This wheel drives a rubber track and should move it about 90 mm a turn. From the track's middle plane, outward positive, its shaft is a steel hexagon 2.6 mm across flats that ends at 5.25 mm, a side frame lies at -13.25 mm, and the track has links at 6.4 mm pitch, a pitch line 0.4 mm above the plates' inner face, windows 3 mm wide and about 3.7 mm long, and guide lugs 1.4 mm high that start 2.7 mm each side of the middle. It carries 0.092 N m in use and 0.22 N m when the motor stalls, must push on and pull off by hand, works indoors, and is needed 4,000 times a year.

Fourteen links of 6.4 mm make 89.6 mm, so there are 14 teeth and the plates run on a band of 13.9 mm radius. The drum beside it is 1.4 mm lower, which gives the guide lugs their room. Teeth are 2.2 mm wide and about 2.9 mm long at the band, so they enter the windows with play.

It is moulded in ABS, with a 1.3 mm rim and a 1.5 mm web. The hexagon socket is 2.65 mm across flats and grips 12 mm of shaft. With pressure rising toward each corner, a stall gives 220 / (6 × 12 × 0.75² / 3) = 16 MPa, which ABS bears.

Three crush ribs in the last 3 mm reach 0.04 mm into the shaft's flats and hold the wheel on. The hub stops 0.3 mm short of the frame. Four bosses with 2.2 mm holes stand on the web.

The part in build123d (millimetres):

```python
"""Sprocket."""

import math
from build123d import *

UP = (Align.CENTER, Align.CENTER, Align.MIN)
DRAFT, BORE_DRAFT = 1, 0.55  # on mouldings
LEAD_IN = 0.3
TRACK_Y = 45.75
SHAFT_D, SHAFT_SPAN = 3, 102
FRAME_Y = 32.5
LUG_H = 1.4
WHEEL_WALL = 1.3
HUB_D = 6
HUB_IN = FRAME_Y + 0.3 - TRACK_Y
WEB_OUT = 2.35
WEB_IN = 0.85
ROOT_R = 0.4
SHAFT_END = SHAFT_SPAN / 2 - TRACK_Y
SPROCKET_TEETH, SPROCKET_D, DRUM_D, TOOTH_W = 14, 32, 25, 2.2
DRUM_OUT, DRUM_IN, SPROCKET_NOSE = 6, -3, 7.4
BOSS_R, BOSS_D, BOSS_OUT, BOSS_HOLE, BOSS_TURN = 7.1, 5.6, 3.6, 2.2, 19
SOCKET_FLATS, SOCKET_GRIP = 2.65, 12  # the hexagon drives the sprocket
CRUSH_FLATS, CRUSH_W, CRUSH_L = 2.52, 0.3, 3  # three crush ribs keep it on, with about 30 N


def slope(height, angle=DRAFT):
    return height * math.tan(math.radians(angle))


def section(points):
    """A turned or moulded section of (radius, z) points, ready to revolve."""
    with BuildSketch(Plane.XZ) as sketch:
        with BuildLine():
            Polyline(*points, close=True)
        make_face()
    return sketch.sketch


def web_roots(wheel, inside, *heights):
    """The inside corners where a wheel's web meets hub and rim."""
    return [e for e in wheel.edges().filter_by(GeomType.CIRCLE) if e.radius < inside + 0.01 and any(abs(e.arc_center.Z - z) < 0.001 for z in heights)]


drum, hub, root, tip, half = DRUM_D / 2, HUB_D / 2, DRUM_D / 2 + LUG_H, SPROCKET_D / 2, TOOTH_W / 2
inside, waist = drum - WHEEL_WALL, SHAFT_END - SOCKET_GRIP
flat, crest, ribs = SOCKET_FLATS / 2, CRUSH_FLATS / 2, SHAFT_END - CRUSH_L
with BuildPart(mode=Mode.PRIVATE) as crush_rib:
    extrude(section([(flat + 0.1, ribs - 1), (crest, ribs), (crest, SHAFT_END), (flat + 0.1, SHAFT_END)]), CRUSH_W / 2, both=True)
with BuildPart() as sprocket:
    revolve(section([(0, HUB_IN), (hub - 0.2, HUB_IN), (hub, WEB_IN), (inside, WEB_IN), (inside + 0.07, DRUM_IN), (drum - 0.04, DRUM_IN), (drum, -half),
                     (root, -half), (root, half), (drum, half), (drum - 0.09, DRUM_OUT), (inside + 0.07, DRUM_OUT), (inside, WEB_OUT),
                     (hub + 0.09, WEB_OUT), (hub, SPROCKET_NOSE), (0, SPROCKET_NOSE)]), Axis.Z)
    fillet(sprocket.faces().sort_by(Axis.Z)[-1].edges(), 0.5)
    fillet(sprocket.edges().filter_by_position(Axis.Z, DRUM_OUT - 0.01, DRUM_OUT + 0.01), 0.35)
    fillet(web_roots(sprocket, inside, WEB_IN, WEB_OUT), ROOT_R)
    with BuildSketch(Plane.XY.offset(-half)) as teeth:
        with PolarLocations(0, SPROCKET_TEETH):
            Polygon((root - 0.4, -1.6), (tip, -0.65), (tip, 0.65), (root - 0.4, 1.6), align=None)
        fillet([v for v in teeth.vertices() if math.hypot(v.X, v.Y) > tip - 0.1], 0.55)
    extrude(amount=TOOTH_W)
    with Locations((0, 0, WEB_OUT)), PolarLocations(BOSS_R, 4, BOSS_TURN):
        Cylinder(BOSS_D / 2, BOSS_OUT - WEB_OUT, align=UP)
        Cylinder(BOSS_HOLE / 2, 2 * BOSS_OUT, mode=Mode.SUBTRACT)
    with BuildSketch(Plane.XY.offset(waist)) as socket:
        RegularPolygon(flat, 6, major_radius=False)
    extrude(amount=SOCKET_GRIP, mode=Mode.SUBTRACT)
    with PolarLocations(0, 3, 90):
        add(crush_rib.part)
    with BuildSketch(Plane.XY.offset(HUB_IN)):  # the socket widens toward its mouth
        RegularPolygon(flat + slope(waist - HUB_IN, BORE_DRAFT), 6, major_radius=False)
    add(socket.sketch.face())
    loft(mode=Mode.SUBTRACT)
    with Locations((0, 0, HUB_IN)):
        Cone(SHAFT_D / 2 + LEAD_IN, 1, 0.8, align=UP, mode=Mode.SUBTRACT)

result = sprocket.part
```
